- Leads 0.8 mm solder wire from a reel into a pair of feed rollers. The wire also runs back through it by about 8 mm in each cycle.
- Datum: the lower roller's axis. The wire's line is 6.4 mm above it.
- The part screws into a lug with an M5 thread on that line. The lug is 8 mm thick; its inner face is 12 mm before the datum.
- Lower roller: 12 mm across. Upper roller: 13 mm across, its axis 13.3 mm above the datum.
- The reel's axis is 110 mm before the datum. The winding is 51 mm wide, centred on the wire's line, and the wire leaves it up to 10 mm above or below that line.
- The wire must not buckle before the rollers or be scraped.
- Flux dust gets everywhere; 300 a year.

From the ends of the winding the wire comes in at up to about 19 degrees. The entry is therefore a 60 degree bell, 7.5 mm wide, whose wall leans 30 degrees, so the wire stays clear of its rim. But the wire bends over the corner where the bell meets the bore. A sharp corner would scrape the solder, and tumbling hardly reaches it. So the corner has a radius of 3 mm, polished in the lathe. The radius curves through the full 30 degrees from the bore to the bell's wall, so at 19 degrees the wire lies on the curve and meets no edge.

The 1.5 mm bore leaves 0.7 mm of play, so flux dust does not jam the wire. Past the lug a 4 mm thick nose runs on for 4 mm and ends 8 mm before the roller's axis. That shortens the free length of wire and still leaves about 3 mm to both rollers. The nose is flared inside, so the wire meets no edge there when it runs back.

A head 9 mm across and 6 mm long rests on the lug; a relief behind the M5 thread lets it seat.

Brass C360 turns well and is smooth against solder. The guide is turned from bar and tumbled to take off burrs.

The part in FreeCAD (millimetres):

```python
"""Inlet guide. The z axis is the wire's line and points to the reel; z = 0 is the lug's outer face, 20 mm before the datum."""

from math import radians, tan
import FreeCAD as App
import Part
from FreeCAD import Vector

PITCH = {3: 0.5, 4: 0.7, 5: 0.8, 6: 1, 8: 1.25, 28: 1}
NEEDLE_BORE = 1.5
LUG_T = 8
GUIDE_NOSE = 4
FUNNEL_D = 3.6
INLET_HEAD = 6
BELL_D = 7.5
BELL_R = 3  # between bell and bore; polished, as the wire bends over it


def turned(*outline):
    """Revolves an outline of (diameter, z) about the z axis."""
    points = [Vector(d / 2, 0, z) for d, z in outline]
    face = Part.Face(Part.makePolygon(points + points[:1]))
    return face.revolve(Vector(0, 0, 0), Vector(0, 0, 1), 360)


def stud(m, z, length):
    """Outline of a thread with relief and chamfer, from its shoulder at z to its tip."""
    way, root = (1 if length > 0 else -1), m - 1.5 * PITCH[m]
    return [(root, z), (root, z + 2 * way), (m, z + 2 * way), (m, z + length - 0.6 * way), (m - 1.2, z + length), (0, z + length)]


def funnel(d):
    """Depth of a 60 degree mouth of that diameter on the wire's bore."""
    return (d - NEEDLE_BORE) / 2 / tan(radians(30))


def guide_nose():
    """Outline of a guide from the funnel that faces the rollers to its shoulder."""
    tip, d = -LUG_T - GUIDE_NOSE, 5 - 1.25 * PITCH[5]
    return [(NEEDLE_BORE, tip + funnel(FUNNEL_D)), (FUNNEL_D, tip), (d, tip), (d, -LUG_T), *stud(5, 0, -LUG_T)[3::-1], (9, 0)]


guide = turned(*guide_nose(), (9, INLET_HEAD), (BELL_D, INLET_HEAD), (NEEDLE_BORE, INLET_HEAD - funnel(BELL_D)))
throat = Vector(0, 0, INLET_HEAD - funnel(BELL_D))
edge = min(guide.Edges, key=lambda e: e.CenterOfMass.distanceToPoint(throat))
guide = guide.makeFillet(BELL_R, [edge])

result = guide
Part.show(result)
```
